A cylinder pulls on a steel cross bar through a joint that has to let the bar swing about 2 degrees. The joint bolts to a flat face 100 mm wide, which ends 46 mm from the cylinder's axis at one edge, by four M6 screws, 42 mm to each side of that axis across the face and 36 mm along it. From that face the pivot pin's axis is 39 mm away, and the bar is 20 mm thick along the pin and 40 mm deep, centred on the pin. The pin is 15.95 mm in diameter, and its head and retaining ring suit a joint 55.8 mm wide along the pin. Pull is 3.4 kN in normal lifting and 10 kN at peak, always in line with the cylinder. The robot works in a dry hall, and 300 are built a year.

Two jaws on a square foot, milled in one piece from aluminium 6061-T6 bar: at 300 a year a casting would not repay its pattern, and a welded fork would need machining anyway.

The slot is 20.4 mm wide, 0.2 mm of play on each side of the bar, and leaves jaws 17.7 mm thick. Its floor lies 15 mm from the mounting face, 4 mm short of the bar's edge, so the bar can swing. The 16 mm eyes are reamed in line. At 10 kN the pin presses on them with 10,000 / (2 x 17.7 x 16) = 18 MPa, low enough for aluminium.

The foot keeps the full section of the 100 mm square bar, so it overhangs the face by 4 mm at one edge, and is 14 mm thick. The screws stand 17 mm outside the 50 mm wide jaws, so it bends with 5,000 x 17 / (100 x 14² / 6) = 26 MPa at peak. Chamfers at the slot's mouth and at one eye lead bar and pin in.

The part in CadQuery (millimetres):

```python
"""Fork head."""

import cadquery as cq


def grid(xs, ys):
    return [(x, y) for x in xs for y in ys]


CLEARANCE = {3: 3.4, 4: 4.5, 5: 5.5, 6: 6.6, 8: 9}  # ISO 273 medium
END_PLAY, WELD_PLAY = 0.2, 0.4  # beside a machined face, and beside a welded lug
EDGE = 0.5  # lead-in chamfer
CASE_W = 100
CASE_T = 40
LID_T = 2
LID_SCREWS = grid((-42, 42), (-36, 36))
CHEEK_LEVER_T = 10
EYE_D = 16
BALL_W = 21
CLEVIS_SPACER = (16.2, 22, 7)  # a spacer ring's bore, outside and thickness
CHEEK_LEVER_Y = BALL_W / 2 + CLEVIS_SPACER[2] + WELD_PLAY
FORK_OUT = 2 * (CHEEK_LEVER_Y + CHEEK_LEVER_T)  # over the jaws
CYLINDER_X = 131
BAR_X = 212
BAR_H = 20
FORK_X = CYLINDER_X + CASE_T + LID_T
FORK_BASE_T, FORK_W, FORK_SLOT_X, FORK_END_X = 14, 50, 188, 230


def block(x, y, low, high):
    return cq.Workplane("XY", origin=(0, 0, low)).rect(x, y).extrude(high - low)


eye = (
    cq.Workplane("XZ", origin=(0, 0, BAR_X - FORK_X))
    .circle(EYE_D / 2)
    .extrude(FORK_OUT, both=True)
)

fork = (
    block(CASE_W, CASE_W, 0, FORK_BASE_T)
    .union(block(FORK_W, FORK_OUT, 0, FORK_END_X - FORK_X))
    .cut(block(FORK_W, BAR_H + 2 * END_PLAY, FORK_SLOT_X - FORK_X, FORK_END_X - FORK_X))
    .copyWorkplane(cq.Workplane("XY", origin=(0, 0, FORK_BASE_T)))
    .pushPoints(LID_SCREWS)
    .hole(CLEARANCE[6])
    .cut(eye)
)
# the jaws' inner top edges
fork = (
    fork.edges("|X and >Z")
    .filter(lambda e: abs(e.Center().y) < CHEEK_LEVER_Y)
    .chamfer(2 * EDGE)
)
# the eye's rim on the -y side
fork = (
    fork.edges("%CIRCLE")
    .filter(lambda e: e.radius() > EYE_D / 3)
    .edges("<Y")
    .chamfer(EDGE)
)

result = fork
```
